Where the motor joins a worm gearbox, one cover holds in the worm's front bearing, carries the oil seal and supports the motor's flange. Distances run toward the motor from the middle of the worm's thread.

Requirements:
- Housing face at 72.5 mm, 94 mm wide, with four M6 threads 40 mm apart upward and 82 mm across.
- Bearing 72 mm in diameter, standing out of the housing to 88 mm; behind it a 0.5 mm shim and 0.05 mm end play.
- O-ring 72 x 2.5 around the bearing.
- Seal 52 x 5 mm, outer face at 95 mm, on a 40 mm shaft.
- Motor flange: seats at 80.5 mm, centres in an 80 mm bore from 87.5 to 95.5 mm, and has four M6 threads 44 mm apart upward and 111 mm across.
- Worm thrust up to 4.3 kN toward the motor; motor weight moment 14 Nm.
- Oil inside, splashes outside. Yearly need: 20,000.

The bearing already stands 15.5 mm out of the housing, so it can centre the cover. One 72 mm seat then lines up the housing, the worm and the 80 mm nose, without a separate register.

The cover is die cast in A380 and turned on both sides. The seat and seal bore are turned in one clamping, and the nose in a second that centres on the finished seat, which keeps all three concentric. The seat's floor lies at 88.55 mm to leave the shim and end play. A groove 2 mm deep and 3.3 mm wide round the bearing squeezes the 2.5 mm O-ring by 20% when the faces meet.

The plate is 8 mm thick where it bolts to the housing. Thrust adds about 1.1 kN to each of those four screws. Its ears reach past the housing's sides and are 4.5 mm thick, set back to 76 mm, so the motor flange's bolts go in from behind. The seal bore opens toward the motor, and the seal comes out that way once the flange is off.

CAD program (CadQuery, mm):

```python
"""Input cover."""

import cadquery as cq

STOCK = 0.5
CHAMFER = 0.5
FRONT_BEARING = (35, 72, 27, 45.4)
SEAL = (40, 52, 7)  # only the 52 mm outside is used; this cover's seal is 5 mm wide
SEAL_R = SEAL[1] / 2
FRONT_SEAT_R = FRONT_BEARING[1] / 2
SHIM = 0.5
NOSE_PLAY = 0.01
CLEARANCE = {5: 5.5, 6: 6.6, 8: 9}
HALF = 72.5
FRONT_FLOOR = 61
FRONT_SHOULDER = FRONT_FLOOR + FRONT_BEARING[2]
END_PLAY = 0.05
MOTOR_R = 100
INPUT_GROOVE_WIDTH = 3.3
INPUT_GROOVE_DEPTH = 2
PLATE_BACK, EAR_BACK, PLATE_FACE, PLATE_FLOOR = HALF, 76, 80.5, FRONT_SHOULDER + SHIM + END_PLAY
PLATE_R, PLATE_HEIGHT, PLATE_WIDTH, LAND_R, NOSE_R, NOSE_END = 43, 60, 127, 51, 40, 95
PLATE_SCREWS, FLANGE_SCREWS = (40, 82), (44, 111)  # pitch upward and across


def input_cover_casting():
    """Holds in the front bearing and carries the seal and the motor flange"""
    back, face, end = PLATE_BACK - STOCK, PLATE_FACE + STOCK, NOSE_END + STOCK
    inner_corners = cq.selectors.BoxSelector((-35, -PLATE_R, -1), (35, PLATE_R, 1))
    plate = (
        cq.Sketch()
        .rect(PLATE_HEIGHT, PLATE_WIDTH)
        .vertices()
        .fillet(8)
        .reset()
        .circle(PLATE_R)
        .clean()
        .reset()
        .vertices(inner_corners)
        .fillet(8)
        .reset()
    )
    nose = cq.Workplane("XY", origin=(0, 0, back)).circle(NOSE_R + STOCK).extrude(end - back)
    return (
        cq.Workplane("XY", origin=(0, 0, face))
        .placeSketch(plate)
        .extrude(back - face, taper=-2)
        .union(nose)
    )


nose = NOSE_R - NOSE_PLAY
groove_r = FRONT_SEAT_R + INPUT_GROOVE_WIDTH  # the O-ring lies round the bearing
groove_floor = PLATE_BACK + INPUT_GROOVE_DEPTH
machined = (
    cq.Workplane("XZ")
    .polyline([
        (groove_r, PLATE_BACK), (LAND_R, PLATE_BACK), (LAND_R, EAR_BACK), (MOTOR_R, EAR_BACK), (MOTOR_R, PLATE_FACE),
        (nose, PLATE_FACE), (nose, NOSE_END - CHAMFER), (nose - CHAMFER, NOSE_END),
        (SEAL_R + CHAMFER, NOSE_END), (SEAL_R, NOSE_END - CHAMFER),
        (SEAL_R, PLATE_FLOOR), (FRONT_SEAT_R, PLATE_FLOOR),
        (FRONT_SEAT_R, groove_floor + CHAMFER), (FRONT_SEAT_R + CHAMFER, groove_floor), (groove_r, groove_floor),
    ])
    .close()
    .revolve(360, (0, 0, 0), (0, 1, 0))
)

cover = (
    input_cover_casting()
    .intersect(machined)
    .copyWorkplane(cq.Workplane("XY", origin=(0, 0, PLATE_FACE)))
    .rarray(*PLATE_SCREWS, 2, 2)
    .hole(CLEARANCE[6])
    .rarray(*FLANGE_SCREWS, 2, 2)
    .hole(CLEARANCE[6])
)

result = cover
```
